- Closes the battery pack of a small drone and is the part that the pilot grips to pull the pack out aft.
- Datum: upper face of the pack's flat base; pack centre, y aft, mm. The two are joined for good.
- Inside: four cells in two layers, 34.1 wide, 13 high, from y -18.5 to 39.5. On them lies a circuit module, 30 x 20, centred on y 0, its parts reaching 15.4 high.
- Connector: 26 wide and 5.2 high, in the front face at y -45, its axis 7.5 up.
- Locating lips on the base stand at x ±17.7 and y 43.9.
- A weld ridge on the base, 0.7 wide and 0.3 high, runs under the middle of the cover's rim and melts in the joint.
- Hooks on the aircraft pass beside the pack at x ±19.25.
- Height available: 27.7 above the datum, which lies 42.3 up in an aircraft 70 high.
- Loads: 50 N upward, 50 N forward.
- A failing cell must not set the housing alight. Mass counts.
- Volume: 10,000 a year.

The cells call for a flame-retardant housing, and a permanent joint without screws saves mass. PC-ABS V0 does both: it moulds thin and welds ultrasonically to a base of the same material. The V0 rating holds only down to the thickness at which a grade was tested, often 1.5 mm. The wall here is 0.9 mm at the bottom of the grooves, so the grade bought must be listed as V0 at 0.9 mm or less.

The body is 38 mm wide, which leaves 0.25 mm to the hooks, and 90 mm long. The flanks are 1.2 mm thick; the rear end and the flat roofs are 1.0 mm. The front is 1.1 mm at the connector, and the nose's long slope 1.2 mm.

The rear roof is 15.9 mm above the base once welded, which clears the cells by 1.9 mm inside. That is too low for the module, so the roof steps up ahead of y 13 to a crown 27.4 mm high. The nose slopes back to it in facets, flat in the middle and twisted at the corners.

The aircraft's height limits the crown: 1 mm more would put it 0.7 mm above the height available. At 27.4 mm it has 0.3 mm to spare and clears the module by 11 mm inside.

Upright grooves, 0.3 mm deep, run up both flanks: three near the front and ten at the rear. They lie across the direction of the pull, so fingers don't slip, and they are why the flanks are thicker than the rear end and the roofs.

A notch in the front face fits round the connector. It widens downward, so that the mould's two halves shut on each other at an angle. The inside corners are rounded at 0.6 mm.

The part in CadQuery (millimetres):

```python
"""Pack cover. z is measured from the aircraft's feet: the datum, the upper face of the pack's base, lies at z 42.3 (HOOK_Z)."""

import math
import cadquery as cq

DRAFT = 0.7
SLOPE = math.tan(math.radians(DRAFT))
SHUT_OFF = math.tan(math.radians(3))
COVE = 0.6
SHELL_TOP = 41
PLUG_Z = 49.8
SOCKET = (26, 5.2, 9)
PACK_X, PACK_Y, PACK_Z, PACK_TOP, CROWN_Z, PACK_WALL = 19, 45, SHELL_TOP + 0.3, 58.5, 70, 1.2
PACK_HIP, PACK_BROW = 52.5, 63.3
PACK_NOSE = {PACK_HIP: [(16, -45), (19, -42)], PACK_TOP: [(13.4, -43), (19, -31)], PACK_BROW: [(13.2, -39.8), (19, -21)], CROWN_Z: [(12, -14), (19, -4)]}
CROWN_END = (15, 13)
FLANGE_T = 1.0
PACK_SKIN = 1.0
WELD_RIDGE = (0.7, 0.3)
HOOK_Z = PACK_Z + FLANGE_T
COVER_Z = HOOK_Z + WELD_RIDGE[1]  # the cover is drawn standing on the weld ridge; it sinks that far as the ridge melts
RIB_PITCH, FRONT_RIBS, REAR_RIBS = 1.7, (-30.4, 3), (23, 10)


def mirrored(half):
    """A closed outline from its +x half."""
    return [*half, *[(-x, y) for x, y in reversed(half) if x]]


def faceted(levels):
    """A ruled loft through (height, corners) sections."""
    wires = [cq.Wire.makePolygon([(x, y, height) for x, y in corners], close=True) for height, corners in levels]
    return cq.Workplane(obj=cq.Solid.makeLoft(wires, True)).clean()


def is_sharp(edge, solid):
    """Whether the faces of a solid turn sharply at an edge."""
    first, second = (face.normalAt(edge.Center()) for face in edge.ancestors(solid, "Face").Faces())
    return first.cross(second).Length > 0.3


def oblong(x0, x1, y0, y1, grow=0):
    return [(x0 - grow, y0 - grow), (x1 + grow, y0 - grow), (x1 + grow, y1 + grow), (x0 - grow, y1 + grow)]


def pack_section(z, inset=0.0):
    """The pack's corners at one of the nose's levels, or at its base."""
    g, h = (wall + (z - HOOK_Z) * SLOPE for wall in (inset, inset * PACK_SKIN / PACK_WALL))
    (x0, y0), (x1, y1) = PACK_NOSE[max(z, PACK_HIP)]
    return mirrored([(x0 - h * 0.8, y0 + h * 1.1), (x1 - g, y1 + g * 0.6), (PACK_X - g, PACK_Y - 3 - h * 0.4), (PACK_X - 3 - h * 0.4, PACK_Y - h)])


def pack_body(inset=0.0):
    """The pack's outside, or with inset the room in it: a faceted nose that rises to the crown, and a lower tail."""
    skin = inset * PACK_SKIN / PACK_WALL
    step = [(CROWN_END[0] - skin, PACK_TOP - skin), (60, PACK_TOP - skin), (60, CROWN_Z + 1), (CROWN_END[1] - skin, CROWN_Z + 1)]
    body = faceted([(z - skin * (z > PACK_TOP), pack_section(z, inset)) for z in (COVER_Z - bool(inset), *PACK_NOSE)])
    return body.cut(cq.Workplane("YZ", origin=(-30, 0, 0)).polyline(step).close().extrude(60))


def plug_notch():
    """It widens downward, so that the core shuts on the cavity at an angle."""
    top = PLUG_Z + SOCKET[1] / 2 + WELD_RIDGE[1] + 0.1
    size = (-SOCKET[0] / 2 - 0.1, SOCKET[0] / 2 + 0.1, -PACK_Y - 0.2, -PACK_Y + 2.4)
    return faceted([(PACK_Z, oblong(*size, SHUT_OFF * (top - PACK_Z))), (top, oblong(*size))])


def groove(z, y, w):
    return (z, oblong(PACK_X - 0.3 - (z - HOOK_Z) * SLOPE, PACK_X + 1, y - w, y + w))


cover = pack_body().edges(cq.selectors.NearestToPointSelector((0, CROWN_END[0], PACK_TOP))).fillet(COVE)

# the room's outside corners are rounded; the inside corner at its step stays sharp
room = pack_body(PACK_WALL)
step_corner = cq.Vector(0, CROWN_END[0] - PACK_SKIN, PACK_TOP - PACK_SKIN)
room = (
    room.edges()
    .filter(lambda e: e.Center().z > COVER_Z and (e.Center() - step_corner).Length > 0.01)
    .filter(lambda e: is_sharp(e, room.val()))
    .fillet(COVE)
)
cover = cover.cut(room)

for first, count in (FRONT_RIBS, REAR_RIBS):
    for y in (first + k * RIB_PITCH for k in range(count)):
        rib = faceted([groove(HOOK_Z + 2, y, 0.3), groove(CROWN_Z + 1, y, 0.6)])
        cover = cover.cut(rib).cut(rib.mirror("YZ"))

result = cover.cut(plug_notch())
```
